A floor robot looks for stairs with three infrared sensors, and each needs a window that keeps dust and daylight out but lets its beam through: 300,000 a year. Taking the middle of the opening and its inner seat as datum, the opening is 23.2 x 7.6 mm, narrows slightly toward the floor and is at least 9.5 mm deep, with a pilot hole for a 2.2 mm screw at x 15.5. Behind it lies a circuit board 9.2 mm wide from x -12.6 to 18.6, which carries an emitter and a receiver on either side of a 3 mm foam baffle, all held by that same screw.

Polycarbonate dyed black, without carbon black, passes infrared and stops visible light, and it takes knocks from grit, so I mould the window in that.

It is a cup, not a flat pane. The cup, 23 x 7.4 mm outside, fills the opening with about 0.1 mm all round and encloses both sensor parts, while the baffle divides it. Its face is 7 mm from the seat, so it stays at least 2.5 mm inside the opening and doesn't scrape on rugs or sills. Walls and face are 1.1 mm thick, and the sides draft by 0.6 degrees.

A 1.2 mm flange with the board's own outline sits between seat and board. One screw at x 15.5 then clamps both, and the plug-like cup keeps them from turning.

CAD program (FreeCAD, mm):

```python
"""Cliff window. A cup of black polycarbonate that passes infrared.

The opening's inner seat is at z = 49 here, and the floor lies toward +z.
"""

import math
import FreeCAD as App
import Part
from FreeCAD import Vector

DEEP_DRAFT = 0.6
SMALL_CLEAR = 2.5
CLIFF_L, CLIFF_W, CLIFF_SEAT, CLIFF_FACE = 23, 7.4, 49, 56
CLIFF_SCREW, CLIFF_FLANGE_W, CLIFF_FLANGE_T, CLIFF_WALL = 15.5, 9.2, 1.2, 1.1


def tan(angle):
    return math.tan(math.radians(angle))


CLIFF_BOARD = (-12.6, 18.6)


def slab(x0, x1, y0, y1, corner, z):
    """A rounded rectangle between its edges, as a wire at height z."""
    def line(xa, ya, xb, yb):
        return Part.makeLine(Vector(xa, ya, z), Vector(xb, yb, z))

    def arc(x, y, start):
        return Part.makeCircle(corner, Vector(x, y, z), Vector(0, 0, 1), start, start + 90)

    xa, xb, ya, yb = x0 + corner, x1 - corner, y0 + corner, y1 - corner
    return Part.Wire([
        line(xa, y0, xb, y0), arc(xb, ya, 270),
        line(x1, ya, x1, yb), arc(xb, yb, 0),
        line(xb, y1, xa, y1), arc(xa, yb, 90),
        line(x0, yb, x0, ya), arc(xa, ya, 180),
    ])


def patch(length, width, corner, z):
    """A rounded rectangle about the origin, as a wire at height z."""
    return slab(-length / 2, length / 2, -width / 2, width / 2, corner, z)


def pull(length, width, corner, z0, z1, draft):
    """A rounded block from z0 to z1; it narrows toward z1 by its draft."""
    inset = abs(z1 - z0) * tan(draft)
    return Part.makeLoft([
        patch(length, width, corner, z0),
        patch(length - 2 * inset, width - 2 * inset, corner - inset, z1),
    ], True, True)


foot = CLIFF_SEAT - CLIFF_FLANGE_T
flange = Part.Face(slab(*CLIFF_BOARD, -CLIFF_FLANGE_W / 2, CLIFF_FLANGE_W / 2, 2.5, foot)).extrude(Vector(0, 0, CLIFF_FLANGE_T))
cup = pull(CLIFF_L, CLIFF_W, 2.2, CLIFF_SEAT, CLIFF_FACE, DEEP_DRAFT)
pocket = pull(CLIFF_L - 2 * CLIFF_WALL, CLIFF_W - 2 * CLIFF_WALL, 1.1, foot, CLIFF_FACE - CLIFF_WALL, DEEP_DRAFT)
screw = Part.makeCylinder(SMALL_CLEAR / 2, CLIFF_FLANGE_T, Vector(CLIFF_SCREW, 0, foot))

window = flange.fuse(cup).removeSplitter()
window = window.cut(pocket).cut(screw).removeSplitter()

result = window
Part.show(result)
```
